Design the cover that closes the back and both flanks of a delivery robot's base, hides the drive wheels and comes off for access to the fuses, 1,000 a year. With the floor midway between the wheels as datum (x right, y back, mm), M4 threads in the frame face back at (±135, 212), 90 and 167 high. The wheels' hub caps, 104 across, reach x = ±244 and move 18 down and 7 up from 82.5 high. Frame tabs stand at x = ±250.3 beside the axle, 166 to 184 high, to back the flanks. A bumper's ends slide along the inside at y = −57, x = ±250. Staying on the frame are a 19 mm switch with a 22 mm head at x = −12 and an 8 mm socket with a 10 mm head at x = 18, both 135 high, and a 30 mm knob at x = 98, 140 high. A trim lies above at 180, cooling air enters here, and the whole must stay within 580 mm of width.

The hub caps set the shape. Flat flanks, 255 mm out at the front end and 252.5 behind the axle, pass outside them and leave room for the bumper's ends. Below 55 mm the flanks draw in by 4 mm at the foot, where about 2 mm still remains to the caps.

I mould the skirt in black ABS, 3 mm thick and unpainted. One piece wraps the back and both sides, so four screws in wells free it all. The frame tabs stand about 0.5 mm behind the flanks and back their top edges against a kick.

Switch, socket and knob are reached through holes of 25, 14 and 36 mm, which are 3, 4 and 6 mm larger than their heads, so the skirt pulls straight back over them and no wire comes with it. Thirteen slots of 4 × 26 mm admit the air. The lower edge is 40 mm above the floor.

CAD program (CadQuery, mm):

```python
"""Rear skirt."""

import math
import cadquery as cq

WALL = 3  # all moulded covers
GAP = 0.3  # each cover stands back so far from a seam
DRAFT = math.tan(math.radians(1))
LEAN = math.tan(math.radians(1.5))  # the flanks lean in from the side seams
BASE = [(10, 241, 249, 249, 2.7, 2.7), (55, 249, 256, 256, 2.7, 2.7), (110, 252, 259, 259, 2.7, 2.7), (165, 253, 259, 259, 2.7, 2.7), (220, 253, 259, 259, 2.7, 2.7)]
CHEEK, CHEEK_Z, CHEEK_FOOT = [(255, -65), (252.5, 70), (228, 115)], 55, 4  # plan of the flat flanks over the wheels; under this height they draw in by so much
CLEARANCE = 40  # under the skirt
BAND_Z = 180
TAIL_SCREWS = [(135, 90, 212), (135, 167, 212)]  # cover screws along y: x, z, and the y of the frame's tab
CLEAR = {3: 3.4, 4: 4.5, 5: 5.5, 6: 6.6, 8: 8.4, 10: 10.5}
SWITCH_D = 19
SWITCH_X = -12
JACK_X = 18
JACK_D = 8
SWITCH_Z = 135
KNOB_X = 98
KNOB_Z = 140
KNOB = (30, 10, 20)


def both(spots):
    """The given spots on the right, and their mirror images."""
    return [(side * x, *rest) for x, *rest in spots for side in (-1, 1)]


def section(z, half, front, rear, n_front, n_rear, inset=0.0):
    """One closed outline round the robot, drawn in by inset."""
    edges = []
    for depth, n in ((inset - front, n_front), (rear - inset, n_rear)):
        points = []
        for k in range(17):
            c, s = math.cos(k * math.pi / 16), abs(math.sin(k * math.pi / 16))
            r = (abs(c) ** n + s**n) ** (-1 / n)
            y = depth * r * s
            points.append(cq.Vector(r * c * (half - inset - LEAN * abs(y)), y, z))
        step = depth * math.pi / 16
        ways = [cq.Vector(-LEAN * abs(step), way * step, 0) for way in (1, -1)]
        edges.append(cq.Edge.makeSpline(points, tangents=ways, parameters=list(range(17)), scale=False))
    return cq.Wire.assembleEdges(edges)


def base_skin(inset=0.0):
    return cq.Solid.makeLoft([section(*row, inset=inset) for row in BASE])


def slab(x=(-400, 400), y=(-400, 400), z=(0, 1000)):
    return cq.Workplane(origin=(x[0], y[0], z[0])).box(x[1] - x[0], y[1] - y[0], z[1] - z[0], centered=False)


def peg(end, way, d, length=90, taper=DRAFT):
    """A drafted round: d across at its end, and widening along way."""
    return cq.Solid.makeCone(d / 2, d / 2 + taper * length, length, cq.Vector(end), cq.Vector(way))


REAR = (0, 1, 0)


def wells(ends, way, share, d=10.5, wall=2.5):
    """Screw wells whose floors bear at ends: their hollows (share 0) up to their outsides (share 1)."""
    return [peg(cq.Vector(end) + cq.Vector(way) * (wall * (1 - share)), way, d + 2 * wall * share) for end in ends]


def cheeks(inset):
    """A body between the two flat flanks."""
    rings = []
    for z, less in ((2 * CLEARANCE - CHEEK_Z, 2 * CHEEK_FOOT), (CHEEK_Z, 0), (BAND_Z + 20, 0)):
        right = [(x - inset - less, y - inset * (y < 0)) for x, y in CHEEK]
        points = [(x, y, z) for x, y in right] + [(-x, y, z) for x, y in right[::-1]]
        rings.append(cq.Wire.makePolygon([cq.Vector(p) for p in points], close=True))
    return cq.Solid.makeLoft(rings, True)


def rear_skirt_form(share):
    body = cq.Workplane(obj=base_skin(WALL * share)).intersect(slab(y=(20, 300))).union(cheeks(WALL * share))
    for well in wells(both([(x, y, z) for x, z, y in TAIL_SCREWS]), REAR, share):
        body = body.cut(well)
    return body


skirt = rear_skirt_form(0).intersect(slab(z=(CLEARANCE, BAND_Z - GAP))).cut(rear_skirt_form(1))

facing_rear = cq.Plane(origin=(0, TAIL_SCREWS[0][2] - 1, 0), xDir=(-1, 0, 0), normal=REAR)
openings = (
    cq.Workplane(facing_rear)
    .pushPoints(both([(x, z) for x, z, _ in TAIL_SCREWS]))
    .circle(CLEAR[4] / 2)
)
for x, z, d in ((SWITCH_X, SWITCH_Z, SWITCH_D), (JACK_X, SWITCH_Z, JACK_D), (KNOB_X, KNOB_Z, KNOB[0])):  # they stay on the frame when the skirt comes off
    openings = openings.pushPoints([(-x, z)]).circle(d / 2 + 3)
openings = openings.extrude(60)
inlets = cq.Workplane(facing_rear).center(0, 95).rarray(10, 1, 13, 1).slot2D(26, 4, 90).extrude(60)  # air inlets

result = skirt.cut(openings).cut(inlets)
```
